- First reduction for the last axis of a robot wrist, about 4.5:1, from a motor pinion to a long drive shaft.
- Pinion: 14 spur teeth, module 1, profile shift +0.3. Its motor may be placed to suit, up to 40 mm from the shaft.
- Shaft: 10 mm. Datum is the front face of its ball bearing (10 x 26 x 8), whose inner ring is 15 mm across at the face. A 12 mm shoulder stands at 16 mm; a key 3 mm wide and 10 mm long is centred at 8 mm. The pinion's teeth span 3 to 15 mm.
- In the same plane turns another gear, 77.4 mm across its tips, 73.75 mm away.
- 5 N m peak, up to 980 rpm, reversing, in oil.
- 200 a year.

The neighbouring gear leaves 73.75 − 38.7 = 35 mm of radius. With 64 teeth and a shift of −0.3, which balances the pinion's, the tips reach 32.7 mm and clear it by 2.3 mm. The ratio is 64/14 = 4.57 and the pinion stands 39 mm away.

Peak tooth force is only 5 / 0.032 = 156 N, so 10 mm of face is ample; the pinion overlaps it by 1 mm at each end. I take 16MnCr5, hobbed and case-hardened for wear, then grind the bore and lap the flanks with the pinion.

The wheel also serves as a spacer. Its hub fills the 16 mm between bearing and shoulder, so nothing else is needed to place it. The hub is 18 mm across, which leaves about 2.4 mm over the keyway's corners when it is quenched. That diameter overhangs the 15 mm inner ring and could rub on the parts that stand still, so the hub ends in a land 15 mm across and 0.5 mm high that touches only the inner ring.

The part in CadQuery (millimetres):

```python
"""Axis 6 gear wheel. Its axis is z; the bearing's front face, the datum, lies at z = 46, and the shaft's shoulder at z = 62."""

import math
import cadquery as cq

GEAR_FLOOR = -46
FIRST_GEARS = (50, 60)
HUB_LAND = 0.5  # the raised face by which a gear's hub bears on an inner ring
WHEEL_6 = (1, 64, -0.3)
BACKLASH = 0.04
KEY_DEPTH = {3: (1.8, 1.4), 4: (2.5, 1.8), 5: (3, 2.3), 8: (4, 3.3)}  # DIN 6885 by the key's width: in the shaft, in the hub; thin hubs and hollow shafts take a narrower key than the table's


def polar(r, angle):
    return r * math.cos(math.radians(angle)), r * math.sin(math.radians(angle))


def half_gap(module, teeth, shift, backlash, r):
    """Half the angle between two 20 degree involute teeth at radius r."""
    pressure = math.radians(20)
    here = math.acos(min(1, module * teeth / 2 * math.cos(pressure) / r))
    tooth = (math.pi / 2 + 2 * shift * math.tan(pressure) - backlash / module) / teeth + math.tan(pressure) - pressure - math.tan(here) + here
    return 180 / teeth - math.degrees(tooth)


def tip_d(gear):
    return gear[0] * (gear[1] + 2 + 2 * gear[2])


def thinning(gear):
    """What a gear's teeth give up to their mesh's backlash."""
    return BACKLASH * gear[0] / 2


def tooth_gaps(gear, start, end):
    """The ring to cut away around spur teeth, the first on +x."""
    module, teeth, _ = gear
    radii = [tip_d(gear) / 2 - module * depth for depth in (2.25, 2, 1.75, 1.55, 1.3, 0.9, 0.45, -0.05)]
    flanks = [
        [polar(r, 360 * (k + 0.5) / teeth + s * half_gap(*gear, thinning(gear), r)) for r in radii[::s]]
        for k in range(teeth)
        for s in (-1, 1)
    ]
    ring = cq.Workplane("XY", origin=(0, 0, start)).circle(radii[-1] + 1)
    ring = ring.moveTo(*flanks[0][0]).spline(flanks[0][1:], includeCurrent=True)
    for flank in flanks[1:]:
        ring = ring.lineTo(*flank[0]).spline(flank[1:], includeCurrent=True)
    return ring.close().extrude(end - start)


gear = WHEEL_6
teeth = FIRST_GEARS
bore = 10
key = 3
start = -GEAR_FLOOR
end = 62
land_r, hub_r, tip_r, bore_r = 15 / 2, 18 / 2, tip_d(gear) / 2, bore / 2
chamfer = 0.3

# The blank, its square outer corners broken
wheel = (
    cq.Workplane("XZ")
    .polyline([
        (bore_r + chamfer, start),
        (land_r, start),
        (land_r, start + HUB_LAND),
        (hub_r - chamfer, start + HUB_LAND),
        (hub_r, start + HUB_LAND + chamfer),
        (hub_r, teeth[0]),
        (tip_r - chamfer, teeth[0]),
        (tip_r, teeth[0] + chamfer),
        (tip_r, teeth[1] - chamfer),
        (tip_r - chamfer, teeth[1]),
        (hub_r, teeth[1]),
        (hub_r, end - chamfer),
        (hub_r - chamfer, end),
        (bore_r + chamfer, end),
        (bore_r, end - chamfer),
        (bore_r, start + chamfer),
    ])
    .close()
    .revolve(360, (0, 0, 0), (0, 1, 0))
)

# Keyway
top = bore / 2 + KEY_DEPTH[key][1]
keyway = cq.Workplane("XY", origin=(0, 0, start)).center(top / 2, 0).rect(top, key).extrude(end - start)
wheel = wheel.cut(keyway)

# Teeth
wheel = wheel.cut(tooth_gaps(gear, *teeth), clean=False)

result = wheel
```
